In our pressure gauges a thin link carries the sensing tube's movement to a toothed lever. We want one pivot design for both of its ends.

Heights are from the face on which the pivot stands. The link is 0.5 mm thick with a 3.0 mm hole, and must swing freely with very little side play, since play shows up at the pointer. At one end the pivot goes into an M2 hole, tapped 3.6 mm deep. At the other it stands over a slot 2.1 mm wide in a 1.5 mm thick lever, with an M2 nut 1.2 mm thick underneath. There it is slid along the slot to calibrate the gauge, then locked with a screwdriver from the front.

A plate lies 2.0 mm above the face. Forces are tiny. The air is dry and clean, and the gauge is never oiled. Yearly need: 960.

A shoulder screw serves both ends: tightening it clamps the shoulder, and the link stays free.

The shoulder is 2.97 mm in diameter, so the link has 0.03 mm of play on it. It is 0.7 mm high, 0.2 mm more than the link's thickness. At the slotted end it spans the 2.1 mm slot and rests on both edges.

The M2 thread ends 3.0 mm below the shoulder. That passes through the lever and nut, 2.7 mm together, yet stays within the 3.6 mm tapped hole. A 1.5 mm neck under the shoulder lets it seat flat without a thread run-out in the way.

The head is 4.2 mm across and 1 mm thick, with a screwdriver slot 1 mm wide and 0.5 mm deep. Its top comes to 1.7 mm, 0.3 mm below the plate.

It is turned from stainless 304 wire, which won't rust without oil.

The part in CadQuery (millimetres):

```python
"""Link pin. A shoulder screw: one is screwed into the Bourdon tip, the other clamped in the sector's slot by a nut."""

import cadquery as cq


class M2:
    d, p = 2, 0.4


class LINK:
    t = 0.5
    pin = 2.97
    head = 4.2
    head_h = 1
    slot = 1
    stud = 3
    neck = 1.5
    relief = 0.7
    play = 0.1


under = LINK.t + 2 * LINK.play

pin = (
    cq.Workplane("XY")
    .circle(LINK.pin / 2)
    .extrude(under)
    .faces(">Z")
    .workplane()
    .circle(LINK.head / 2)
    .extrude(LINK.head_h)
    .faces(">Z")
    .workplane()
    .rect(2 * LINK.head, LINK.slot)
    .cutBlind(-LINK.head_h / 2)
)

# An outside thread with its lead-in.
pin = (
    pin.faces("<Z")
    .workplane()
    .circle(LINK.neck / 2)
    .extrude(LINK.relief)
    .faces("<Z")
    .workplane()
    .circle(M2.d / 2)
    .extrude(LINK.stud - LINK.relief)
    .faces("<Z")
    .edges()
    .chamfer(0.6 * M2.p)
)

result = pin
```
